Rack equipment hangs by flat ears, each held to a rail by a screw driven from the front. Design that screw.

All depths run back from the ear's front face:

- The ear is 1.5 to 6 mm thick, with a 6.4 to 7 mm hole.
- Behind it come the rail and its clip, 2.5 to 3.5 mm together.
- Next is a captive nut, M6 x 1 and 4.2 mm thick, with a 6.4 mm countersink. It may sit slightly off centre. Its rear face is therefore 8.2 to 13.7 mm deep, and its whole thread must engage.
- Nothing may reach deeper than 18 mm, or stand more than 5.5 mm in front.

Neighbouring screws can be 12.7 mm apart. The driver is a cross, ISO 4757 type H No. 3. Tightening is to 3 N m, which gives 2,500 N of pull. Service is indoors and dry. Yearly need: 5,000,000, at low cost.

Length is settled by the thickest stack. With a 1 mm chamfered tip, a 16 mm screw has full thread to 15 mm, past the 13.7 mm needed. A 12 mm screw falls short, and 20 mm breaks the depth limit.

The pull gives 2,500 / 20.1 = 124 MPa in the thread, so plain C10C heading steel does without heat treatment. The head is formed in two blows and the thread is rolled on a 5.27 mm blank, which leaves room for 5 µm of zinc. The first 1 mm under the head stays unrolled.

A 12 mm pan head clears its neighbours, and its 10.4 mm flat face covers a 7 mm hole by 1.7 mm a side. Its dome, 4.6 mm high before the recess takes off the crown, just contains the recess, whose point stops 0.23 mm above the bearing face. The recess is 6.6 mm across, with ends sloping at 26.5 degrees to seat the driver. Its flanks have only 2 degrees of draft, which costs punch life.

CAD program (CadQuery, mm):

```python
"""Screw."""

from math import radians, sqrt, tan
import cadquery as cq

THREAD = 6
LENGTH = 16
TIP_D, TIP_L = 4.8, 1
HEAD_D, HEAD_H, DOME_R = 12, 4.6, 10
RIM_R, EDGE_R = 2, 0.8
FILLET_R = 0.3  # under the head
BLANK_D = 5.27  # middle of the 6g pitch diameter, which leaves room for the zinc on screw and nut
PLAIN_L, RUN_OUT = 1, 1.5  # the blank stays unrolled under the head, then rises to the full thread
CROSS_SPAN, END_A = 6.6, 26.5  # at the mouth; the driver seats on the four sloping ends
CROSS_W, CROSS_FLARE, FLUTE_R = 1.15, 4, 1.6
DRAFT = 2
POINT_D, POINT_A = 3.81, 28  # conical floor
MOUTH_Z = HEAD_H - DOME_R + sqrt(DOME_R**2 - CROSS_SPAN**2 / 4)
POINT_Z = MOUTH_Z - (CROSS_SPAN - POINT_D) / 2 / tan(radians(END_A))
APEX_Z = POINT_Z - POINT_D / 2 * tan(radians(POINT_A))


def screw_section(crest_d=THREAD):
    """Half of the screw's section; with the crests at the blank's diameter, that before rolling."""
    head_r, crest_r, blank_r = HEAD_D / 2, crest_d / 2, BLANK_D / 2
    tip_l = TIP_L * (crest_d - TIP_D) / (THREAD - TIP_D)
    # the rim's arc touches the head's side and the dome
    dome_z = HEAD_H - DOME_R
    rim_x = head_r - RIM_R
    rim_h = sqrt((DOME_R - RIM_R) ** 2 - rim_x**2)
    scale = DOME_R / (DOME_R - RIM_R)
    return (
        cq.Workplane("XZ")
        .moveTo(0, -LENGTH)
        .lineTo(TIP_D / 2, -LENGTH)
        .lineTo(crest_r, tip_l - LENGTH)
        .lineTo(crest_r, -RUN_OUT)
        .lineTo(blank_r, -PLAIN_L)
        .lineTo(blank_r, -FILLET_R)
        .tangentArcPoint((blank_r + FILLET_R, 0), relative=False)
        .lineTo(head_r - EDGE_R, 0)
        .tangentArcPoint((head_r, EDGE_R), relative=False)
        .lineTo(head_r, dome_z + rim_h)
        .tangentArcPoint((rim_x * scale, dome_z + rim_h * scale), relative=False)
        .tangentArcPoint((0, HEAD_H), relative=False)
        .close()
    )


def recess_punch():
    """The nib that sinks the recess: a drafted cross, cut back to the driver's two cones."""
    reach = POINT_D / 2 + (HEAD_H - POINT_Z) * tan(radians(END_A))
    flare = tan(radians(CROSS_FLARE))
    root_w = CROSS_W + CROSS_SPAN * flare
    arm = HEAD_D / 3
    end = root_w / 2 - arm * flare
    root = root_w / 2 / (1 + flare)
    cross = (
        cq.Sketch()
        .polygon([
            (root, -root), (arm, -end), (arm, end),
            (root, root), (end, arm), (-end, arm),
            (-root, root), (-arm, end), (-arm, -end),
            (-root, -root), (-end, -arm), (end, -arm),
            (root, -root),
        ])
        .vertices(cq.selectors.BoxSelector((-root_w, -root_w, -1), (root_w, root_w, 1)))
        .fillet(FLUTE_R)
        .reset()
    )
    cones = (
        cq.Workplane("XZ")
        .polyline([(0, APEX_Z), (POINT_D / 2, POINT_Z), (reach, HEAD_H), (0, HEAD_H)])
        .close()
        .revolve(360, (0, 0), (0, 1))
    )
    return (
        cq.Workplane(cq.Plane(origin=(0, 0, HEAD_H), xDir=(1, 0, 0), normal=(0, 0, -1)))
        .placeSketch(cross)
        .extrude(HEAD_H - APEX_Z, taper=DRAFT)
        .intersect(cones)
    )


screw = screw_section().revolve(360, (0, 0), (0, 1)).cut(recess_punch())

result = screw
```
